- Opens a finger joint of a child's prosthetic hand when its cord is released.
- Each hand has five: four in the fingers' middle joints and one at the thumb's base. That makes 1,000 a year.
- Datum: the joint's pin. The spring lies in a ring pocket round it, 4.4 mm inside, 6.8 mm outside and 4.2 mm deep.
- One leg rests in each link, in a slot up to 6.9 mm long whose outer wall is 3.05 mm from the pin's axis.
- The joint closes by 80°. At the thumb's base the slots are set so that the spring is wound 25° further.
- The cord pulls 5 mm from the axis with the joint open. With it closed the arm is 9.3 mm in the index and middle fingers, 8.1 mm in the ring finger and 7.4 mm in the little finger. In a finger it should need no more than 2.5 N against this spring.
- Water and sand get in.

The pull allowed is small, so the wire is thin: 0.5 mm, in five coils of 6.1 mm outside diameter. That gives about 6.4 N mm per radian. Fitted with 45° of preload, it holds the open joint with 5 N mm, about 1 N in the cord. After another 80° it gives 14 N mm, about 1.5 N at the longest arm and 1.9 N in the little finger.

At the thumb's base it can wind to 150°. The wire then sees about 1,360 MPa, against some 2,000 MPa for hard-drawn 301, which also stands the wet.

Closing winds the coils tighter. Drawn closed, they are 5.1 mm inside and clear the 4.4 mm arbor; open, they grow to about 6.35 mm and still clear the pocket. The coiled length is 3.4 mm over the wire, within the pocket's 4.2 mm. Both legs are straight and 6.3 mm long, tangent to the coil, so each simply drops into its slot and needs no hook or fastening.

The part in build123d (millimetres):

```python
"""Middle spring."""

import math
from collections import namedtuple
from build123d import *

DIGIT_RANGE = 80
Spring = namedtuple("Spring", "wire coils angle preload")
MIDDLE_SPRING = Spring(0.5, 5, DIGIT_RANGE, 45)
COIL_D, COIL_GAP, LEG_L = 6.1, 0.05, 6.3


def flexed(x, z, angle):
    """A point of a side view after its link has closed by angle."""
    c, s = math.cos(math.radians(angle)), math.sin(math.radians(angle))
    return x * c + z * s, z * c - x * s


def coil_r(s):
    return (COIL_D - s.wire) / 2


def coil_length(s):
    return (s.wire + COIL_GAP) * (s.coils + s.angle / 360)


s = MIDDLE_SPRING

r = coil_r(s)
turns = Plane((0, 0, 0), x_dir=(0, 0, 1), z_dir=(0, 1, 0)) * Edge.make_helix(s.wire + COIL_GAP, coil_length(s), r)
x, z = flexed(LEG_L, r, s.angle)
with BuildPart() as spring:
    with BuildLine() as wire:
        Line((-LEG_L, 0, r), turns @ 0)
        add([turns.trim(k / (2 * s.coils), (k + 1) / (2 * s.coils)) for k in range(2 * s.coils)])
        Line(turns @ 1, (x, coil_length(s), z))
    with BuildSketch(Plane((-LEG_L, 0, r), z_dir=(1, 0, 0))):
        Circle(s.wire / 2)
    sweep(path=wire.wire())

result = spring.part
```
